The back of a robot's elbow needs a cover over its battery board and the bend of its cable harness. From the elbow axis, X forward, Y left, Z up:

The housing's flat rear face is at X −130 and spans about Y −97 to 103 and Z −63 to 196. It has four M4 threads, at Y ±72, Z −15 and at Y ±76, Z 135. The board, with its two AA cells, stands about 25 mm off this face. The harness, 18 mm thick, rises from below at X −215, Y 35 and turns forward into the housing at Z 105. It swings a little as the elbow bends. The upper arm moves past beyond Y −125, except for its stop lug and buffers, which reach in to Y −102.5 up to 167 mm from the axis. The harness's loop must find room between arm and cover.

Cells are changed with the harness still connected. The cover carries no load but knocks. Indoor use, 40 a year.

A harness that stays connected decides the shape: the cover must come straight off backward past it. So the floor has a 52 mm hole where the harness enters, 17 mm clear all round for its swing, and a 22 mm slot runs from there to the open front edge.

The shell starts on the housing's outline and reaches 170 mm back, so the bundle can turn forward behind the board. On the upper arm's side it draws in from Y −97 to about −40 at the tip, which leaves the loop its room. The stop buffers pass its front edge 5.5 mm off.

Such a double-curved shell with a slot would need an expensive mould, and 40 a year don't repay one. It is printed in white PA12 powder with a 3 mm wall.

Four columns, 15 mm across with 10 mm wells, run through the shell to the M4 screws. Each head bears on 4 mm of nylon right at the housing, so tightening doesn't bend the shell. The wells need a long key.

The model, in CadQuery:

```python
"""Elbow cover."""

import math
import cadquery as cq

CLEAR = {3: 3.4, 4: 4.5, 5: 5.5, 6: 6.6, 8: 9, 10: 11, 12: 13.5, 16: 17.5}  # ISO 273, medium
HARNESS = 18
ELBOW_REAR = -130
ELBOW_COVER_SCREWS = [(-72, -15), (72, -15), (-76, 135), (76, 135)]
ELBOW_COVER_ROWS = [(-300, 18, 134, -104, 40), (-250, -6, 142, -106, 42), (-190, -38, 160, -106, 50), (-130, -63, 196, -103, 97)]  # drawn in on the upper arm's side, to pass the harness
ELBOW_COVER_POWER = 4  # of the outline: 2 an ellipse, 6 nearly square


def section(x, y0, y1, z0, z1, mid):
    """The outline across X at x: y0 to y1 along Z, z0 to z1 along -Y, widest at mid."""
    y, half, edges = (y0 + y1) / 2, (y1 - y0) / 2, []
    power = 2 / ELBOW_COVER_POWER
    for high in (z1 - mid, z0 - mid):
        turns = [k * math.pi / 400 for k in range(401)]
        rise = [abs(math.sin(t)) ** power if 0 < k < 400 else 0 for k, t in enumerate(turns)]
        fine = [
            cq.Vector(x, -(mid + high * r), y + half * math.copysign(abs(math.cos(t)) ** power, math.cos(t)))
            for t, r in zip(turns, rise)
        ]
        run = [0]
        for a, b in zip(fine, fine[1:]):
            run.append(run[-1] + (b - a).Length)
        points = [fine[0]]
        for k in range(1, 12):
            s = run[-1] * k / 12
            i = sum(r <= s for r in run) - 1
            points.append(fine[i] + (fine[i + 1] - fine[i]) * ((s - run[i]) / (run[i + 1] - run[i])))
        points.append(fine[-1])
        ways = [cq.Vector(0, -way * math.copysign(run[-1] / 12, high), 0) for way in (1, -1)]
        edges.append(cq.Edge.makeSpline(points, tangents=ways, parameters=list(range(13)), scale=False))
    return cq.Wire.assembleEdges(edges)


def rounded(s, depth):
    """Rows that close the end s over depth, flat with an edge of that radius."""
    x, y0, y1, z0, z1, mid = s
    out = []
    for f in (0.12, 0.2, 0.3, 0.4, 0.5, 0.6, 0.7, 0.8, 0.87, 0.93, 0.97, 0.99, 1):
        edge = depth * (1 - f)
        out.append((x + depth * (1 - math.sqrt(1 - f * f)), y0 + edge, y1 - edge, z0 + edge, z1 - edge, mid))
    return out


def even(rows):
    """Rows at even steps, on curves that pass through the given ones and never overshoot them: a loft through uneven sections bulges."""
    steps = [math.hypot(b[0] - a[0], max(abs(v - u) for u, v in zip(a[1:5], b[1:5]))) for a, b in zip(rows, rows[1:])]
    rates = [[(v - u) / h for u, v in zip(a, b)] for a, b, h in zip(rows, rows[1:], steps)]
    slopes = [
        rates[0],
        *([2 * p * q / (p + q) if p * q > 0 else 0 for p, q in zip(a, b)] for a, b in zip(rates, rates[1:])),
        rates[-1],
    ]
    out, count = [], min(max(round(sum(steps) / 15), 20), 40)
    for i in range(count):
        s, k = i * sum(steps) / (count - 1), 0
        while k < len(steps) - 1 and s > steps[k]:
            s, k = s - steps[k], k + 1
        t, h = s / steps[k], steps[k]
        out.append([
            (1 + 2 * t) * (1 - t) ** 2 * a + t * (1 - t) ** 2 * h * p + t * t * (3 - 2 * t) * b + t * t * (t - 1) * h * q
            for a, b, p, q in zip(rows[k], rows[k + 1], slopes[k], slopes[k + 1])
        ])
    return out


def body(rows, radius, wall=0.0, past=1.0):
    """A smooth solid along X through rows (x, y0, y1, z0, z1), its first end closed with an edge radius, its last end square.
    With wall: the room inside, which runs past the open end."""
    inner = []
    for k, r in enumerate(rows):
        a, b = rows[max(k - 1, 0)], rows[min(k + 1, len(rows) - 1)]
        sides = [
            r[i] + wall * math.hypot(1, (b[i] - a[i]) / (b[0] - a[0])) * (1 if i % 2 else -1)
            for i in range(1, 5)
        ]
        inner.append((r[0], *sides, (r[3] + r[4]) / 2))
    first = (inner[0][0] + wall, *inner[0][1:])
    last = (inner[-1][0] + (past if wall else 0), *inner[-1][1:])
    laid = even([*rounded(first, radius - wall), *inner[1:-1], last])
    return cq.Workplane(obj=cq.Solid.makeLoft([section(*r) for r in laid]))


def rods(d, start, end):
    """Rods along X at the cover's screws."""
    return (
        cq.Workplane("YZ", origin=(start, 0, 0))
        .pushPoints(ELBOW_COVER_SCREWS)
        .circle(d / 2)
        .extrude(end - start)
    )


COVER_WALL, COVER_SEAT = 3, 4
ELBOW_COVER_PORT = (-215, 35)


def make_elbow_cover():
    room = body(ELBOW_COVER_ROWS, 22, COVER_WALL).cut(rods(15, -310, ELBOW_REAR + 5))
    cover = (
        body(ELBOW_COVER_ROWS, 22)
        .cut(room)
        .cut(rods(10, -310, ELBOW_REAR - COVER_SEAT))
        .cut(rods(CLEAR[4], -310, ELBOW_REAR))
    )

    # the harness comes in from below
    port = cq.Workplane("XY", origin=(*ELBOW_COVER_PORT, -70)).circle(52 / 2).extrude(90)
    # so the cover comes off past it
    slot = cq.Workplane("XY", origin=(*ELBOW_COVER_PORT, -70)).box(
        ELBOW_REAR - ELBOW_COVER_PORT[0], HARNESS + 4, 90, centered=(False, True, False)
    )
    return cover.cut(port).cut(slot)


result = make_elbow_cover()
```
